Design the first link of a two-link arm that carries a magnifier over a microscope's stage. Datum: the post pivot's axis, at the link's underside.

- It turns on a flat 20 mm face on top of the post. At its far end a second link hangs beneath it, 50 mm between centres, bearing on a 12 mm face.
- The magnifier must reach every distance from 29 to 83 mm from the post.
- Both pivots are alike: a 5.95 mm shoulder, with a 12.5 mm head whose underside sits 3.6 mm above the datum. Under each head go two nested wave washers, 12.6 mm across, which press with 22 N when squeezed to 1.1 mm.
- That friction holds the arm, so it must not vary from piece to piece.
- A finger puts 2 N on the magnifier; this link's bending may lower it by 0.1 mm at most.
- Seen and handled all day, wiped wet. 1,500 a year.

With 45 mm between centres, the two links reach 95 mm stretched and fold well inside 29.

Thickness follows from stiffness. With the arm stretched, 2 N at 95 mm lowers the magnifier by about 0.05 mm through this link at 4 mm thick. At 2 mm it would be eight times that. The link is cut from C260 brass plate, bored, polished and chromed.

The washers lie in 13 mm recesses. What matters is the floor left under them: 2.5 mm, measured up from the underside, plus 1.1 mm of washers makes the 3.6 mm at which the heads sit. Measured that way, the plate's thickness tolerance doesn't change the friction.

The post end is a 24 mm eye that covers the whole 20 mm face. The other end is 16 mm wide, which leaves 1.5 mm of wall round the recess. The bar between tapers slightly and runs into the eye through 4 mm fillets. The upper edges are chamfered for the hand.

The part in CadQuery (millimetres):

```python
"""Inner link."""

from math import acos, cos, pi, radians, sin
import cadquery as cq

LINK_T, LINK_END_W, LINK_TAPER, LINK_FILLET, LINK_EDGE = 4, 16, 1.2, 4, 0.4
INNER_L = 45
INNER_EYE_D = 24
SINK_D = 13
PIVOT_D = 6
SINK_FLOOR = 2.5


def link_outline(length, eye_d):
    """An eye at the origin, and a tapered bar to the elbow on +x."""
    taper = radians(LINK_TAPER)
    eye_r, end_r = eye_d / 2, LINK_END_W / 2
    tangent = (length + end_r * sin(taper), end_r * cos(taper))
    # where the side of the bar meets the eye
    angle = pi / 2 - taper - acos((end_r + length * sin(taper)) / eye_r)
    root = (eye_r * cos(angle), eye_r * sin(angle))
    return (
        cq.Workplane("XY")
        .moveTo(root[0], -root[1])
        .threePointArc((-eye_r, 0), root)
        .lineTo(*tangent)
        .threePointArc((length + end_r, 0), (tangent[0], -tangent[1]))
        .close()
    )


link = (
    link_outline(INNER_L, INNER_EYE_D)
    .extrude(LINK_T)
    .edges("|Z")
    .edges("<X")
    .fillet(LINK_FILLET)
    .faces(">Z")
    .edges()
    .chamfer(LINK_EDGE)
)
link = (
    link.faces(">Z")
    .workplane(origin=(0, 0, LINK_T))
    .pushPoints([(0, 0), (INNER_L, 0)])
    .cboreHole(PIVOT_D, SINK_D, LINK_T - SINK_FLOOR)
)

result = link
```
